Job: a flywheel disc for a rowing machine that magnets can also brake without touching it. It turns at up to about 1,350 rpm and should store enough energy to carry the fan between strokes; aim for at least 0.05 kg m².

Datum is the shaft axis and the face toward the magnets. Two 20 mm magnets swing in 2 mm off that face, to centre radii of about 178 and 185 mm. Parked, their nearest edge is 200 mm from the axis and must be clear of the disc.

On the other side sits a hub with a 46 mm collar and a flange with four holes on a 60 mm circle; its M6 screws reach 10 mm beyond the flange. A fan with five holes on a 216 mm circle is held by M5 screws that reach 9 mm. Both patterns start on the same radius. Drive torque peaks at 14.3 N m. Volume: 4,000 a year.

Eddy currents need a good conductor, and the energy store needs mass far out. A plain plate of 6061-T6 aluminium gives both. At 390 mm across its edge lines up with the outer edge of the working magnets, to within half a millimetre, and stays 5 mm inside the parked ones.

A thickness of 10 mm gives 3.17 kg and 0.5 x 3.17 x (0.195² + 0.023²) = 0.061 kg m². It also takes the full reach of the hub's screws without letting them stand out toward the magnets.

The disc is laser cut, then tapped with four M6 threads on the 60 mm circle and five M5 on the 216 mm one. At peak torque each hub screw passes 14.3 / 0.03 / 4 = 119 N, which clamping carries easily.

The bore is 46.3 mm on the 46 mm collar. The disc can sit 0.15 mm off centre, which costs about 10 N of unbalance at 1,350 rpm; I accept that to avoid machining the bore.

CAD program (CadQuery, mm):

```python
"""Brake disc."""

import cadquery as cq

DISC_T = 10
DISC_R = 195
HUB_PCR = 30
FAN_PCR = 108

result = (
    cq.Workplane("XY")
    .circle(DISC_R)
    .circle(46.3 / 2)
    .polarArray(HUB_PCR, 0, 360, 4)
    .circle(6 / 2)
    .polarArray(FAN_PCR, 0, 360, 5)
    .circle(5 / 2)
    .extrude(DISC_T)
)
```
